- Sets the hip width of a walking exoskeleton: one piece on each side carries a whole leg and slides in a crossbar behind the pelvis.
- Distances are from the wearer's middle and from the crossbar's front face.
- Crossbar: ends at 141 mm. Its rear has a channel 44 mm high, with its floor 10 mm behind the front face, and M8 threads in the floor at 90 and 128 mm.
- Hip bracket: a flat plate, 12 mm thick, centred 15 mm behind the crossbar's front face. Its inner face must stand anywhere from 160 to 230 mm.
- The opposite side's piece needs the same room up to the middle.
- Peak hip torque: 131 N m, twisting the piece along its length.
- Staff change the width with a spanner and must be able to read it. Twenty a year, indoors.

Length comes first. At the widest setting the piece must still cover the inner clamp at 90 mm, and at the narrowest it may not cross the middle. At 158 mm it reaches 18 mm past the clamp when wide and stops 2 mm short of the middle when narrow.

It is milled from 7075: a bar 14 mm thick and 43.9 mm high, for an easy fit in the channel. A 9 mm slot lets both M8 bolts stay in place over the 70 mm of travel. If the two legs beside the slot shared the torque by twisting alone, each would take 65 N m, about 87 MPa in shear.

The outer end thickens to a 30 mm foot for four M6 screws and two 6 mm dowels. The foot is 18 mm long, so it stays 1 mm clear of the crossbar at the narrowest setting. Ticks every 10 mm run above and below the slot on the rear face. Top and bottom are alike, so one piece fits either side.

CAD program (CadQuery, mm):

```python
"""Hip slider, as it sits on the right side.

The origin is the middle of the foot's outer face, which meets the hip bracket 15 mm behind the crossbar's front face.
X points forward, Y up and Z away from the wearer's middle, so the bar runs toward -Z.
The width settings count from 186 mm between the wearer's middle and that outer face.
"""

from math import radians, tan
import cadquery as cq

HIP_WIDTH = 380
WIDTH_SET = (-26, 44)
TICK, TICK_STEP = (1, 6, 0.3), 10  # the scales that the settings are read by: width, length and depth of a tick
PITCH = {2.5: 0.45, 3: 0.5, 4: 0.7, 5: 0.8, 6: 1, 8: 1.25, 22: 1.5}
TAP_DRILL = {3: 2.5, 4: 3.3, 5: 4.2, 6: 5, 8: 6.8, 22: 20.5}
CLEAR = {2.5: 2.9, 3: 3.4, 4: 4.5, 5: 5.5, 6: 6.6, 8: 9}
EASE = 0.3


def paired(*points):
    """Each point and its image across the X axis."""
    return [(x, k * y) for x, y in points for k in (1, -1)]


def marks(travel):
    """The settings that have a tick."""
    return range(-(-travel[0] // TICK_STEP) * TICK_STEP, travel[1] + 1, TICK_STEP)


LINK_IN = -4
SLIDE_PLAY = 0.1


def slot_ends(screws, travel, d):
    """Centres of a slot whose ends meet the outer screws at the ends of their travel."""
    slack = (CLEAR[d] - d) / 2
    return min(screws) + travel[0] + slack, max(screws) + travel[1] - slack


CROSSBAR_HALF = 141
CROSSBAR = (10, 56)
SLIDER, SLIDER_FOOT = (14, 44, 158), (30, 18)
SLIDER_SCREWS, SLIDER_DOWELS = paired((8, 15), (-8, 15)), [(8, 0), (-8, 0)]
WIDTH_CLAMPS = (90, 128)
SLIDER_END = HIP_WIDTH / 2 + LINK_IN
WIDTH_SLOT = slot_ends([SLIDER_END - y for y in WIDTH_CLAMPS], WIDTH_SET, 8)
SLIDER_FRONT = SLIDER_FOOT[0] / 2 - CROSSBAR[0]
SLIDER_TICKS = [(k * 16, CROSSBAR_HALF - SLIDER_END - mark) for k in (1, -1) for mark in marks(WIDTH_SET)]


def lathe(profile):
    """The solid of a closed (radius, z) profile."""
    return cq.Workplane("XZ").polyline(profile).close().revolve(360, (0, 0), (0, 1))


def tapped(d, depth):
    r, core = d / 2, TAP_DRILL[d] / 2
    deep = depth + 2 * PITCH[d] + 0.2
    tip = deep + core * tan(radians(20))
    return lathe([(0, 0), (r + EASE, 0), (r, -EASE), (r, -depth), (core, -depth), (core, -deep), (0, -tip)])


def reamed(d, depth):
    r, core = d / 2, d / 2 - 0.1
    deep = depth + 0.6
    return lathe([(0, 0), (r + EASE, 0), (r, -EASE), (r, -depth), (core, -depth), (core, -deep), (0, -deep)])


def make_hip_slider():
    thick, high, length = SLIDER
    width, foot = high - SLIDE_PLAY, SLIDER_FOOT[1]
    slider = cq.Workplane("XY", origin=(0, 0, -foot)).box(SLIDER_FOOT[0], width, foot, centered=(True, True, False))
    bar = cq.Workplane("XY", origin=(SLIDER_FRONT - thick / 2, 0, -length)).box(
        thick, width, length - foot, centered=(True, True, False)
    )
    slot = (
        cq.Workplane("YZ", origin=(0, 0, -sum(WIDTH_SLOT) / 2))
        .slot2D(WIDTH_SLOT[1] - WIDTH_SLOT[0] + CLEAR[8], CLEAR[8], 90)
        .extrude(thick, both=True)
    )
    slider = slider.union(bar).cut(slot)

    for tool, mouths in ((tapped(6, 14.5), SLIDER_SCREWS), (reamed(6, 8), SLIDER_DOWELS)):
        for x, y in mouths:
            slider = slider.cut(tool.translate((x, y, 0)))

    ticks = (
        cq.Workplane("YZ", origin=(SLIDER_FRONT - thick, 0, 0))
        .pushPoints(SLIDER_TICKS)
        .slot2D(TICK[1], TICK[0])
        .extrude(TICK[2])
    )
    return slider.cut(ticks)


result = make_hip_slider()
```
